Liquid sucked in under a wafer drips from the end of a spin coater's hollow spindle. This trough catches it before it reaches a valve, and the operator reads the level through a window beyond its far end and slightly above it.

- Capacity: at least 25 ml below the spindle's end, which is the origin.
- Roof: an aluminium plate, underside at z = 1.5, 46 mm wide, round about the spindle and reaching x = 265. It has M4 threads at x = 0, 62, 124, 186 and 248, y = ±17.
- Gasket between them: 0.8 mm when squeezed.
- Suction port: in the roof at x = 248.
- Base plate: at z = -20. For service, trough and roof must drop 10 mm before they slide out.
- Vacuum: up to 85 kPa.
- Liquids: photoresist, PGMEA, acetone, isopropanol.
- Quantity: 60 a year.

Natural polypropylene lets the level show through and stands these solvents. The trough is milled from 10 mm sheet, which keeps its full thickness. At 60 a year a mould wouldn't pay.

There is little height, so the volume comes from length. A channel 20 mm wide runs from under the spindle to the suction port, with an area of 5,274 mm². Its floor lies 6.8 mm below the spindle's end, which gives over 35 ml.

The floor is 2.5 mm thick. Full vacuum bends it with 0.085 × 20² / (2 × 2.5²) = 2.7 MPa, which is little for this plastic. The sides are 13 mm wide, to carry gasket and screws. The end wall toward the window is 7 mm, and how well the level shows through it is to be tested.

Ten screws enter from below, with their heads sunk 2.5 mm. The underside has 10.7 mm to fall. Heads standing 2.2 mm proud would leave 8.5 mm, too little to clear the spindle.

The model, in CadQuery:

```python
"""Trap bowl. A translucent trough at the vacuum line's lowest point: what is drawn in at the chuck drips off the spindle's tail into it.

Here z = 0 is the trough's underside, 9.3 mm below the spindle's end."""

import cadquery as cq

SEAL_CAP_W = 46
SEAL_CAP_REACH = 265
TRAP_W, TRAP_L, TRAP_H, TRAP_FLOOR, TRAP_SCREW_Y, TRAP_SCREW_COUNT, HEAD_ROOM, HEAD_SUNK = 20, 248, 10, 2.5, 17, 5, 8.2, 2.5  # it holds 35 ml below the spindle's tail
CLEAR = {3: 3.4, 4: 4.5, 5: 5.5, 6: 6.6, 8: 9, 10: 11}


def drawer_outline():
    """Of roof, gasket and trough: round about the spindle, and square toward the window."""
    half = SEAL_CAP_W / 2
    return (
        cq.Workplane("XY")
        .moveTo(0, -half)
        .lineTo(SEAL_CAP_REACH, -half)
        .lineTo(SEAL_CAP_REACH, half)
        .lineTo(0, half)
        .threePointArc((-half, 0), (0, -half))
        .close()
    )


trap_room = (
    cq.Workplane("XY", origin=(TRAP_L / 2, 0, TRAP_FLOOR))
    .slot2D(TRAP_L + TRAP_W, TRAP_W)
    .extrude(TRAP_H)
)

bowl = (
    drawer_outline()
    .extrude(TRAP_H)
    .edges("|Z and >X")
    .fillet(6)
    .cut(trap_room)
    .faces("<Z")
    .workplane(origin=(TRAP_L / 2, 0, 0))
    .rarray(TRAP_L / (TRAP_SCREW_COUNT - 1), 2 * TRAP_SCREW_Y, TRAP_SCREW_COUNT, 2)
    .cboreHole(CLEAR[4], HEAD_ROOM, HEAD_SUNK)
)

result = bowl
```
